- Catches a spool on a motorcycle's swingarm, lifts it and holds it while parked.
- Spool grooves: 12 to 20 mm in diameter and 8 to 12 mm wide.
- Carrier: the end of a 20 mm square bar, hollow with a 2 mm wall, running crossways; its axis is the datum. The groove's underside should rest 20 to 30 mm above it.
- Parked, the carrier leans 18 degrees to the rear. At pick-up it leans 30 degrees forward; it then rises and swings rearward under the spool.
- A fixed sleeve ends 3 mm behind the plate.
- Load: 1,890 N down when parked, 945 N while lifting.
- The spool must not roll out either way. Bare hands and swingarm paint come near the edges.
- 40,000 a year, for left and right.

A flat plate fits the groove and can be blanked in one stroke. At 4 mm, in S355, it leaves 4 mm of side room in the narrowest groove. Being flat, it serves left and right.

The seat has a radius of 16 mm, so a 20 mm groove settles at its lowest point, 21.5 mm above the bar's axis when parked. The hook swings rearward as it lifts, so the front prong catches the spool and is the long one. At pick-up it still stands 31 mm above the seat. The rear prong only stops the spool from rolling back, so it is short: 12 mm above the seat when parked.

The heel extends at least 3 mm past the square bar, which gives the weld a land all round. Prong tips have radii of 6 and 9 mm, for hands and paint. The blanks are tumbled to take off the burr, then zinc plated once welded to the bar.

CAD program (CadQuery, mm):

```python
"""Hook plate."""

import cadquery as cq

HOOK_T = 4
SEAT_R = 16  # takes swingarm spools with grooves of 12 to 20
HOOK_OUTLINE = [  # rearward and up from the bar's axis, with the carrier upright; corner radius
    (-13.5, -16, 15), (12.5, -16, 14), (20, 15, 50),  # heel
    (37.5, 38.5, 6), (27, 46.5, 6),  # short prong
    (7, 19.5, SEAT_R), (-19.5, 34, SEAT_R),  # seat
    (-5, 65, 9), (-26.5, 71, 9), (-32.5, 27, 100),  # long prong and back
]

plate = (
    cq.Workplane("XY")
    .polyline([(x, y) for x, y, _ in HOOK_OUTLINE])
    .close()
    .extrude(HOOK_T)
)
for x, y, radius in HOOK_OUTLINE:
    corner = cq.selectors.NearestToPointSelector((x, y, HOOK_T / 2))
    plate = plate.edges("|Z").edges(corner).fillet(radius)

result = plate
```
